The flight board of our small quadcopter needs a cover over its processor and regulators. It should guard them and shed some heat into the propellers' air.

Take the centre of the board's top face as datum, z up.

- Two M1.6 screws come up through the board at (1.8, -6.5) and (2.6, 11.6), and reach 2.4 mm above it. They also hold a plate under the board, so this cover must take their threads.
- Leave 1.9 mm free over the board for its parts.
- A USB socket, 8.94 mm wide and 3.26 mm high, is centred on x = 5.4 and runs from y = -17 to -9.65.
- Rubber grommets, 4.8 mm across, stand at (±12.75, ±12.75).
- A radio module begins at x = -8.6 and lies forward of it. Solder pads lie along y = ±15.1 and x = 11.1.
- Overhead there is room up to z = 9.

Fifty a year.

Aluminium 6061, milled from a block, gives the plate, its posts and its threads in one piece.

The plate is 1.6 mm thick and stands on two 3.2 mm posts, 1.9 mm high. Only the posts touch the board, so this is a guard first and a cooler second. The M1.6 threads run through post and plate, 3.5 mm in all, and the screws fill 2.4 mm of that.

The outline follows the neighbours. It stops 0.4 mm short of the radio module and about 0.6 mm short of the grommets, and at y = ±13.6 it leaves the solder pads open. A corner notch keeps 0.7 mm from the USB socket's side and end, and about 0.3 mm from its corner.

Five grooves, 1.2 mm wide and 0.6 mm deep, sweep from the sides to the front and rear edges. Their walls add roughly 100 mm² of surface, they leave 1 mm of metal underneath, and they pass clear of both threads.

The model, in CadQuery:

```python
"""Upper heat sink. The origin lies on the board's top face."""

import math

import cadquery as cq

BOARD_W = 33
USB_X = 5.4
USB_W = 8.94
USB_L = 7.35
USB_PROUD = 0.5
SINK_X0, SINK_X1, SINK_Y, SINK_R = -8.2, 9.8, 13.6, 1.7
SINK_T = 1.6
SINK_GAP_UP = 1.9
SINK_GROOVE_W, SINK_GROOVE_H, SINK_GROOVE_PITCH = 1.2, 0.6, 2.2
SINK_FANS = [(SINK_X0 - 1, -2, 1, 2.9, 3), (SINK_X1 + 1, 2.5, -1, 2.6, 2)]  # grooves that sweep out to the front and rear edge: centre x, y, side, first radius, count
SINK_POSTS, SINK_POST_D = [(1.8, -6.5), (2.6, 11.6)], 3.2


def upper_sink_plan():
    """Corners (x, y, radius), anticlockwise; the notch clears the USB socket."""
    notch_x, notch_y = USB_X - USB_W / 2 - 0.7, USB_L + 0.7 - USB_PROUD - BOARD_W / 2
    return [(SINK_X0, -SINK_Y, 0.8), (notch_x, -SINK_Y, 0.8), (notch_x, notch_y, SINK_R), (SINK_X1, notch_y, SINK_R), (SINK_X1, SINK_Y, SINK_R), (SINK_X0, SINK_Y, 0.8)]


def sink_grooves():
    """The grooves as solids: each runs in from outside a side edge, then makes a quarter turn."""
    grooves = cq.Workplane("XY", origin=(0, 0, SINK_GAP_UP + SINK_T))
    c = math.sqrt(0.5)
    for x, y, side, first, count in SINK_FANS:
        start_y = -side * (SINK_Y + 1)
        for k in range(count):
            r = first + k * SINK_GROOVE_PITCH
            a, b = side * (r - SINK_GROOVE_W / 2), side * (r + SINK_GROOVE_W / 2)
            grooves = (
                grooves.moveTo(x + a, start_y)
                .lineTo(x + a, y)
                .threePointArc((x + a * c, y + a * c), (x, y + a))
                .lineTo(x, y + b)
                .threePointArc((x + b * c, y + b * c), (x + b, y))
                .lineTo(x + b, start_y)
                .close()
            )
    return grooves.extrude(-SINK_GROOVE_H)


corners = upper_sink_plan()
sink = (
    cq.Workplane("XY", origin=(0, 0, SINK_GAP_UP))
    .polyline([(x, y) for x, y, r in corners])
    .close()
    .extrude(SINK_T)
)
for x, y, r in corners:
    sink = sink.edges(cq.selectors.NearestToPointSelector((x, y, SINK_GAP_UP + SINK_T / 2))).fillet(r)

sink = sink.cut(sink_grooves())

posts = cq.Workplane("XY").pushPoints(SINK_POSTS).circle(SINK_POST_D / 2).extrude(SINK_GAP_UP)
holes = cq.Workplane("XY").pushPoints(SINK_POSTS).circle(0.8).extrude(SINK_GAP_UP + SINK_T)  # M1.6

result = sink.union(posts).cut(holes)
```
